A small robot's rubber belt is tightened by drawing its rear axle back, and one of these parts at each end of the axle does this, adjusted with a hand tool from behind, by less than 0.5 mm a turn. Taking the axle's centre as datum, the axle is 8 mm across, and a fixed 3 mm pin that stands 3 mm out of the side plate lies 7 mm below it and, over the axle's travel, between 7 and 14 mm ahead; the plate and a 10 mm collar on the axle leave 4 mm between them, which the part must fill, and the wheel turns beyond that gap, except that on the outer side its rim, 20 mm and more from the datum, reaches 1 mm into it. Each part holds up to 63 N of belt pull, among road dust and water, and the robots take 80 of them a year.

Sheet of 4 mm fills the gap directly, so I laser cut the part from 6061-T6, tap it and anodise it black against road water.

A 14 mm eye with an 8.2 mm bore sits on the axle. Below it, an arm carries an M2.5 thread from the back edge, in line with the pin. A screw in it pushes on the pin and drives the block back by 0.45 mm a turn. The thread leaves only 0.75 mm of metal on each side, which is the thinnest place.

The pull acts 7 mm above the screw and would turn the block with 63 × 7 = 440 N mm. A slot 3.2 mm wide round the pin stops that. It runs from 5 mm ahead to the open end at 15.5 mm, so it holds the pin over the whole travel.

Nothing stands out past the 4 mm and the arm stays within 19 mm of the axle's centre, so the block clears the turning wheel by about 0.9 mm.

The part in FreeCAD (millimetres):

```python
"""Tension block. Sits on the rear axle's end; its jack screw pushes off the plate's pin, which runs in the slot. x points ahead."""

import FreeCAD as App
import Part
from FreeCAD import Vector

BLOCK_T, BLOCK_EYE, BLOCK_BORE, BLOCK_SPAN, BLOCK_ARM = 4, 14, 8.2, (-4.5, 15.5), 8.5  # tension block at each end of a rear axle
JACK_PIN = (11, -7)
JACK_SLOT = (5, 3.2)
JACK_SCREW = 2.5


def rounded_box(length, width, height, radius, corner):
    """A box with its upright edges rounded."""
    box = Part.makeBox(length, width, height, corner)
    upright = [e for e in box.Edges if e.BoundBox.ZLength > height / 2]
    return box.makeFillet(radius, upright)


(back, front), drop = BLOCK_SPAN, JACK_PIN[1]
arm = rounded_box(front - back, BLOCK_ARM, BLOCK_T, 1, Vector(back, drop - BLOCK_ARM / 2, 0))
# turned so that the eye's seam lies inside the arm
eye = Part.makeCylinder(BLOCK_EYE / 2, BLOCK_T).rotated(Vector(0, 0, 0), Vector(0, 0, 1), -90)
block = arm.fuse(eye).removeSplitter()

bore = Part.makeCylinder(BLOCK_BORE / 2, BLOCK_T)
slot = rounded_box(front, JACK_SLOT[1], BLOCK_T, 0.5, Vector(JACK_SLOT[0], drop - JACK_SLOT[1] / 2, 0))
screw = Part.makeCylinder(JACK_SCREW / 2, JACK_PIN[0] - back, Vector(back, drop, BLOCK_T / 2), Vector(1, 0, 0))
block = block.cut(bore).cut(slot).cut(screw)

result = block.removeSplitter()
Part.show(result)
```
